- Two of these keep a stack of two battery blocks from rattling under the roof of an oil-filled box.
- The gap between the upper block and the roof is 14.5 mm, and varies by ±4 mm with the blocks' tolerance.
- Datum: the stack's middle, x along its 181 mm width. The block is 77 mm deep, and its flat top ends at x = ±65.
- The roof has openings that must stay free, from x = −76 to −70, from 12 to 24 and from 63 to 79.
- No air may stay in the part once the box is filled.
- Six a year, for service at 2 °C and 610 bar.

The gap can be anything from 10.5 to 18.5 mm, so the part must be soft over a long way. Foam 20 mm thick is pressed to 14.5 mm at the nominal gap. It still touches at 18.5 mm, and at 10.5 mm it keeps just over half its height. A rubber pad could not give way that far.

The foam is open-celled, so oil soaks in and drives the air out. Pressure then acts inside it as well as outside, and the depth doesn't flatten it.

Each piece is 30 × 40 mm with 3 mm corners, cut by laser from sheet. Placed at x = ±45 it covers 30 to 60 mm, which lies between the roof's openings and on the flat part of the block.

CAD program (OpenSCAD, mm):

```openscad
// Top cushion.

$fn = 96;

PAD_W = 30;
PAD_L = 40;
PAD_R = 3;
TOP_CUSHION_T = 20;

module pad_outline() {
    offset(r = PAD_R)
        offset(delta = -PAD_R)
            square([PAD_W, PAD_L], center = true);
}

linear_extrude(height = TOP_CUSHION_T)
    pad_outline();
```
